- Grips the underside of a 300 kg steel cart that rides on a robot's lifting plate.
- Plate: its flat top is 528 × 716 mm, with corner radii of 85 mm.
- A camera looks up through a 126 mm opening at the centre.
- Eight M8 screws, evenly spaced on a 180 mm circle with one on the plate's long centreline, hold the plate. Their heads are 13 mm across, sit in 14 mm recesses and stand 1 mm above the plate. They must stay reachable, and the cart mustn't rest on them.
- The cart must not slide at 1.5 m/s² on a 5% ramp: about 600 N sideways.
- It may add 5 mm of height at most, as the robot passes close under the carts.
- 300 a year, dry halls.

Holding 600 N under 2.94 kN asks for a friction of 0.2. Rubber on steel gives well over that, and it spreads the load where the cart's frame isn't flat.

The thickness follows from the screw heads. They stand 1 mm proud, so 2 mm of rubber keeps the cart 1 mm above them while using little of the height.

The outline covers the plate's whole flat top and stops at its edge, so no lip hangs over for a cart to catch and peel. The centre is cut to the camera's 126 mm opening. Eight 14 mm holes match the screw recesses, and the plate can be taken off with the mat in place.

Everything lies in one flat sheet, so a steel-rule die cuts outline and holes in one stroke. The mat is bonded over its full face.

The part in CadQuery (millimetres):

```python
"""Mat."""

import cadquery as cq

PLATE_W = 530
PLATE_L = 718
PLATE_R = 86
MAT_T = 2
PLATE_HOLE = 126
PLATE_EDGE, PLATE_SINK = 1, (14, 7)
COLUMN_PCD = 180
COLUMN_SCREWS = 8


def make_mat():
    return (
        cq.Workplane("XY")
        .rect(PLATE_W - 2 * PLATE_EDGE, PLATE_L - 2 * PLATE_EDGE)
        .extrude(MAT_T)
        .edges("|Z")
        .fillet(PLATE_R - PLATE_EDGE)
        .cut(cq.Workplane("XY").circle(PLATE_HOLE / 2).extrude(MAT_T))
        .cut(
            cq.Workplane("XY")
            .polarArray(COLUMN_PCD / 2, 0, 360, COLUMN_SCREWS)
            .circle(PLATE_SINK[0] / 2)
            .extrude(MAT_T)
        )
    )


result = make_mat()
```
